A rotor spindle turning at up to 1,600 rpm in a vacuum bowl runs in two 10 x 26 x 8 mm stainless steel ball bearings, and this part holds them over a well that contains a magnetic coupling; drips must stay in the bowl, yet air must leave the well as the bowl is pumped down. Taking the bowl's seat as datum, the seat is 110 mm across with an 80 mm register 4 mm deep and three M4 threads on a 45 mm radius, the well below is 72 mm wide, the bearings fill the heights from +2 to -6 mm and from -12 to -20 mm with a loose spacer between, the spindle's 14 mm neck widens to a 20 mm collar at +7.5 mm, and the coupling's 24 mm hub begins at -24 mm. Magnets pull the spindle down with an estimated 75 N, unbalance turns with it, water and ethanol vapour surround it all, the bowl is heated to as much as 65 °C, and 400 are needed a year.

Liquid must not find the bearings, so they go in from below and the top stays closed but for the spindle's neck. Round the neck a gland rises 1.5 mm above the plate and ends 1 mm under the collar. The collar is 20 mm wide and the gland 19 mm, so drips fall outside it.

The part is turned from 6061-T6 bar and hard anodised against vapour. Both bearing seats are one straight bore, cut with the spigot in one chucking, so they share an axis. The 79.9 mm spigot centres that axis in the bowl. Unbalance turns with the spindle and would make a loose outer ring creep, so the bore is 25.99 mm, 0.01 mm tight. That holds only in the cold: from 20 to 65 °C the aluminium bore grows 0.016 mm more than the stainless rings, which leaves them 0.006 mm loose. The fit alone would therefore miss its purpose in a hot bowl, so both outer rings are also bonded in with retaining compound, and with its activator, since the compound cures slowly on stainless steel and anodised aluminium. It is spread thinly to keep it out of the balls, and worn bearings are changed together with the plate.

A shoulder stops the upper bearing. A circlip in a 27.2 mm groove carries the magnets' pull, and the 36 mm hub leaves 4.4 mm of wall behind it.

Without vents the well would breathe through the bearings. Two 2.5 mm passages lead from the well to the plate's rim and open 1.25 mm above the seat.

The model, in CadQuery:

```python
"""Bearing plate. Keeps liquid out of the well: the bearings go in from below, a gland rises under the spindle's collar, and the breathers open at the rim."""

from math import cos, radians, sin
import cadquery as cq

CLEAR = {2: 2.4, 3: 3.4, 4: 4.5, 5: 5.5, 6: 6.6}
REGISTER_D = 80
PLATE_SCREWS = [(45 * cos(radians(a)), 45 * sin(radians(a))) for a in (90, 210, 330)]
BEARING_D = 26
BEARING_W = 8
SPACER_H = 6
BEARING_SEAT = BEARING_D - 0.01  # M7; loose when hot, so both outer rings are bonded in with retaining compound and activator
PLATE_D, PLATE_T, HUB_D, HUB_END, LIP_Z, LIP_D = 106, 5, 36, -23, 2, 22
GLAND_D, GLAND_BORE, GLAND_Z, BREATHER_R, BREATHER_D = 19, 15, 6.5, 34, 2.5
SPIGOT = REGISTER_D - 0.1
SPIGOT_H = 3
CLIP_Z, CLIP_D, CLIP_T = LIP_Z - 2 * BEARING_W - SPACER_H, 27.2, 1.2
HUB_FILLET = 2

seat, groove = BEARING_SEAT / 2, CLIP_Z - CLIP_T - 0.1
plate = (
    cq.Workplane("XZ")
    .moveTo(seat, HUB_END)
    .lineTo(HUB_D / 2, HUB_END)
    .lineTo(HUB_D / 2, -SPIGOT_H - HUB_FILLET)
    .tangentArcPoint((HUB_D / 2 + HUB_FILLET, -SPIGOT_H), relative=False)
    .lineTo(SPIGOT / 2, -SPIGOT_H)
    .lineTo(SPIGOT / 2, 0)
    .lineTo(PLATE_D / 2, 0)
    .lineTo(PLATE_D / 2, PLATE_T)
    .lineTo(GLAND_D / 2, PLATE_T)
    .lineTo(GLAND_D / 2, GLAND_Z)
    .lineTo(GLAND_BORE / 2, GLAND_Z)
    .lineTo(GLAND_BORE / 2, LIP_Z + 1)
    .lineTo(LIP_D / 2, LIP_Z + 1)
    .lineTo(LIP_D / 2, LIP_Z)
    .lineTo(seat, LIP_Z)
    .lineTo(seat, CLIP_Z)
    .lineTo(CLIP_D / 2, CLIP_Z)
    .lineTo(CLIP_D / 2, groove)
    .lineTo(seat, groove)
    .close()
    .revolve(360, (0, 0), (0, 1))
)

screws = cq.Workplane("XY").pushPoints(PLATE_SCREWS).circle(CLEAR[4] / 2).extrude(10, both=True)
plate = plate.cut(screws)

for s in (-1, 1):
    mouth = (
        cq.Workplane("YZ", origin=(s * PLATE_D / 2, 0, PLATE_T / 2))
        .circle(BREATHER_D / 2)
        .extrude(PLATE_D / 2 - BREATHER_R + 2, both=True)
    )
    riser = (
        cq.Workplane("XY", origin=(s * BREATHER_R, 0, -SPIGOT_H))
        .circle(BREATHER_D / 2)
        .extrude(SPIGOT_H + PLATE_T / 2, both=True)
    )
    plate = plate.cut(mouth).cut(riser)

result = plate
```
